Steers a 35 kg drone in cruise. The rudder hangs on a fin, just ahead of a pusher propeller, so it also gets shaken.

1. Hinge: a fixed steel rod, 3 mm across, through a bay 208 mm long.
2. The fin's faces are 10.5 mm apart at the hinge and close at 4.1 degrees a side; the rudder carries that taper on.
3. The fin's spar stands 6.8 mm ahead of the hinge. Travel is 25 degrees each way.
4. Push rod: a ball link with a ball 6 mm wide and an M3 bolt, on the left side, 32 mm from the hinge and 82 mm from the fin's upper end.
5. The servo can put 1.6 N m on the hinge, which is 50 N at the link.
6. Air at 28 m/s; -20 to 45 °C.
7. Low mass behind the hinge; 120 a year.

At this size one printed piece can replace skins, ribs and horn, so I sinter it in nylon and paint it. There is no glued horn for 50 N to pull off.

The faces carry on the fin's taper and end in a round edge 2.2 mm thick, 59 mm behind the hinge. The nose is round about the hinge with a radius of 5.3 mm, so its 1.5 mm gap to the spar stays the same at any angle. The length is 206.8 mm, 0.6 mm clear at each end.

Walls are 1.1 mm, which keeps it light. Inside, only three cross walls run on the rod: 5 mm at each end and 14 mm at the horn, where the load enters. Their bores are 3.3 mm. A second bore, 5 mm across, links the two hollows and lets the powder out. The horn has two cheeks of 2.5 mm, 6.2 mm apart, so the bolt is held on both sides of the ball.

The part in CadQuery (millimetres):

```python
"""Rudder. The origin lies on the hinge, at the horn: x runs aft, y down along the hinge, z to the right.

What is called upper or lower here is the right or the left side.
"""

import math
import cadquery as cq

SKIN = 1.1  # the rudder's wall, and the fin's skin
FIN_FOIL = (0.045, 0.3, 0.45)
FIN_SPAN = 208
RUDDER_CHORD, RUDDER_HORN_Y = 58, 82
HINGE_D = 3
HINGE_PLAY = 0.3
END_GAP = 0.6
HORN_R = 32
FORK_GAP = 6.2
CHEEK_T = 2.5
HORN_BASE = 20

# Half the angle between the straight flanks
height, crest, straight = FIN_FOIL
wedge = math.atan(2 * height / (2 - straight - crest))


def prism(out, y0, y1):
    """The surface's section, grown by out from the inside of its skin, from y0 to y1."""
    r = RUDDER_CHORD * math.sin(wedge) + out
    nx, nz = math.sin(wedge), math.cos(wedge)
    outline = (
        cq.Workplane("XZ", origin=(0, y1, 0))
        .moveTo(nx * r, -nz * r)
        .threePointArc((-r, 0), (nx * r, nz * r))
        .lineTo(RUDDER_CHORD + nx * out, nz * out)
    )
    if out > 0:
        outline = outline.threePointArc((RUDDER_CHORD + out, 0), (RUDDER_CHORD + nx * out, -nz * out))
    return outline.close().extrude(y1 - y0)


def rod(d, x, y0, y1):
    """A cylinder along the hinge."""
    return cq.Workplane("XZ", origin=(x, y1, 0)).circle(d / 2).extrude(y1 - y0)


def horn():
    """Two cheeks that hold a ball link."""
    width = FORK_GAP / 2 + CHEEK_T
    pin = cq.Workplane("XZ", origin=(0, 0, -HORN_R))
    return (
        cq.Workplane("XZ")
        .polyline([(1, -2), (-4.9, 1 - HORN_R), (4.5, -2 - HORN_R), (HORN_BASE - 1, -2)])
        .close()
        .extrude(width, both=True)
        .union(pin.circle(5).extrude(width, both=True))
        .cut(pin.circle(3.2 / 2).extrude(width + 1, both=True))
        .cut(cq.Workplane("XY").box(100, FORK_GAP, 100))
    )


y0, y1 = END_GAP - RUDDER_HORN_Y, FIN_SPAN - END_GAP - RUDDER_HORN_Y
surface = (
    prism(SKIN, y0, y1)
    .cut(prism(0, y0 + 5, -7))
    .cut(prism(0, 7, y1 - 5))
    .union(horn())
    .cut(rod(HINGE_D + HINGE_PLAY, 0, y0, y1))
    .cut(rod(5, 8, y0, y1))  # the larger lets the powder out
)

result = surface
```
